- Where: under the hollow tail of a mower's outer shell, below the hand grip.
- Job: keep leaves and fingers out of the hollow, and let rain and wash water through.
- Datum: x back from the nose, y from the centreline, z up from the lawn.
- Shell: two 9 mm bosses at (629, ±76) face down at z 144, each for a 4.2 mm screw with an 8 mm head.
- The shell's rear wall has its inner face at about x 651; its lower edge is at z 66, and the grid should stay above it.
- The grip's lip ends at z 150; leave a hand's height below it.
- No carried load: only brushing grass and a push from a finger.
- Sun from the side, rain; visible when the mower is turned over.
- 20,000 a year.

The fixing points lie 74 mm above the place where the grid is wanted. Instead of long screws I give it two hollow posts, 16 mm across at the foot, which rise to the bosses. A standard short screw goes up inside each and clamps a floor 2.5 mm thick. The 11.4 mm bore narrows to 9.7 mm, still wide enough for the screw's head.

It is moulded in ASA, which keeps its colour outdoors. The mould parts at the underside, and the posts have 0.7° of draft.

The grid spans x 618 to 649, y ±62 and z 70 to 84. It hides above the shell's edge and leaves 66 mm below the grip's lip. Three rows of eight openings, about 7.5 × 13 mm, drain well but stop a finger. The bars are 2.2 mm wide below and thinner above. On each side a 2.5 mm plate with two ribs ties the frame to its post.

The part in CadQuery (millimetres):

```python
"""Grip grid."""

import cadquery as cq

LENGTH = 655
CLEAR = {2.9: 3.3, 3.5: 3.9, 4.2: 4.6, 4.8: 5.3}
GRID = (618, 62, 70, 84)  # the grid under the rear grip: front x, half width, from z, to z
GRID_SCREW, GRID_CELLS = (629, 76, 144), (3, 8)


def rounded(length, width, r):
    """A rectangle with rounded corners."""
    return cq.Sketch().rect(length, width).vertices().fillet(r)


x0, half, z0, z1 = GRID
x1, (rows, columns), (sx, sy, top) = LENGTH - 6, GRID_CELLS, GRID_SCREW
pitch_x, pitch_y = (x1 - x0 - 2) / rows, (2 * half - 2) / columns

base = cq.Workplane("XY", origin=(0, 0, z0))
middle = cq.Workplane("XY", origin=((x0 + x1) / 2, 0, z0))
screws = base.pushPoints([(sx, sy), (sx, -sy)])

grid = middle.placeSketch(rounded(x1 - x0, 2 * half, 2)).extrude(z1 - z0, taper=1)

# a tab and two ribs carry each screw post
inner = half - 1.5
tabs = (
    base.pushPoints([(sx, side * (inner + sy) / 2) for side in (1, -1)])
    .rect(12, sy - inner)
    .extrude(2.5)
)
ribs = (
    base.pushPoints(
        [(sx + dx, side * (inner + sy - 4) / 2) for side in (1, -1) for dx in (-pitch_x / 2, pitch_x / 2)]
    )
    .rect(2.2, sy - 4 - inner)
    .extrude(z1 - z0, taper=1)
)
posts = screws.circle(16 / 2).extrude(top - z0, taper=0.7)
grid = grid.union(tabs).union(ribs).union(posts)

grid = grid.cut(screws.circle(11.4 / 2).extrude(top - 2.5 - z0, taper=0.7))
grid = grid.cut(screws.circle(CLEAR[4.2] / 2).extrude(top - z0))

# the inside corners between the ribs, on the tab and up from it
right, left = [
    cq.selectors.BoxSelector(
        (sx - pitch_x / 2, side * (half - 1), z0 + 2),
        (sx + pitch_x / 2, side * (sy - 4), z1 - 1),
    )
    for side in (1, -1)
]
grid = grid.edges(right + left).fillet(0.8)

cells = (
    middle.rarray(pitch_x, pitch_y, rows, columns)
    .placeSketch(rounded(pitch_x - 2.2, pitch_y - 2.2, 1))
    .extrude(z1 - z0, taper=-1)
)
result = grid.cut(cells)
```
